Design the toothed body of a motor's belt pulley: 24 teeth for a 3GT belt, 6 mm wide.

Measure from the shaft's shoulder, away from the motor. The belt's centre is at 7.5 mm. The shaft's seat is 8.02 mm across and 11.5 mm long. It has a key 2 mm wide whose top is 4.8 mm from the axis.

Two steel guide discs keep the belt on. Each is 0.6 mm thick, with an 18 mm bore and 27 mm outside, and they must be held on for good. The finished pulley goes through a 30 mm bore in the robot arm.

The belt pulls 76 N sideways and the motor gives 0.48 N m at peak, in both directions. Speed reaches 6,000 rpm. We build 6,000 motors a year.

The guide discs are separate, so nothing blocks a cutter: the body is turned from steel bar, and the teeth are then milled straight through. Soft-annealed 16MnCr5 can also be staked.

Twenty-four teeth at 3 mm give a pitch circle of 22.92 mm and an outside of 22.16 mm. The toothed length is 6.4 mm, which leaves the belt 0.4 mm.

The tooth gaps end at radius 9.94, outside the 17.96 mm disc seats. Each disc therefore slides over its seat and rests against the ends of the teeth. A collar beside it is then staked out to 18.7 mm and holds it.

A 13 mm hub, 3.3 mm long, sets the belt's place from the shoulder. The 8 mm bore is a press fit, and the keyway reaches 5 mm from the axis, 0.2 mm clear of the key.

CAD program (CadQuery, mm):

```python
"""Pulley. With both collars staked over the flanges; before staking they are narrower and longer."""

from math import hypot, pi
import cadquery as cq

LEAD_IN, EDGE = 0.4, 0.3
PULLEY_SEAT_D = 8
KEY_W = 2
KEYWAY_TO = 5
PULLEY_TEETH, BELT_PITCH, PITCH_LINE = 24, 3, 0.38
PULLEY_OD = PULLEY_TEETH * BELT_PITCH / pi - 2 * PITCH_LINE
GAP_DEPTH, GAP_R, TIP_R = 1.14, 0.87, 0.2
PULLEY_HUB_D, PULLEY_HUB_L, PULLEY_FACE = 13, 3.3, 6.4
RIM_ID = 18
RIM_T = 0.6
RIM_SEAT_D, STAKE_D, STAKE_T = RIM_ID - 0.04, 18.7, 0.4  # collars staked over the flanges
TEETH_FROM = PULLEY_HUB_L + STAKE_T + RIM_T
TEETH_TO = TEETH_FROM + PULLEY_FACE
PULLEY_L = TEETH_TO + RIM_T + STAKE_T

hub_l = PULLEY_HUB_L
length = PULLEY_L

hub, seat, stake, bore = PULLEY_HUB_D / 2, RIM_SEAT_D / 2, STAKE_D / 2, PULLEY_SEAT_D / 2
rear, front = TEETH_FROM - RIM_T, TEETH_TO + RIM_T

# A turned outline from (radius, z) corners
body = (
    cq.Workplane("XZ")
    .polyline([(bore + EDGE, 0), (hub - LEAD_IN, 0), (hub, LEAD_IN), (hub, hub_l), (stake, hub_l), (stake, rear),
               (seat, rear), (seat, front), (stake, front), (stake, length),
               (bore + EDGE, length), (bore, length - EDGE), (bore, EDGE)])
    .close()
    .revolve(360, (0, 0, 0), (0, 1, 0))
)

# The toothed outline: round-bottomed gaps for a 3GT belt, with rounded tips
teeth = (
    cq.Workplane("XY", origin=(0, 0, TEETH_FROM))
    .circle(PULLEY_OD / 2)
    .circle(hub)
    .extrude(PULLEY_FACE)
    .polarArray(PULLEY_OD / 2 - GAP_DEPTH + GAP_R + 1, 0, 360, PULLEY_TEETH)
    .slot2D(2 + 2 * GAP_R, 2 * GAP_R)
    .cutBlind(PULLEY_FACE)
    .edges("|Z")
    .filter(lambda e: hypot(e.Center().x, e.Center().y) > PULLEY_OD / 2 - 0.01)
    .fillet(TIP_R)
)

keyway = cq.Workplane("XY").box(KEYWAY_TO, KEY_W, length, centered=(False, True, False))

result = body.union(teeth).cut(keyway)
```
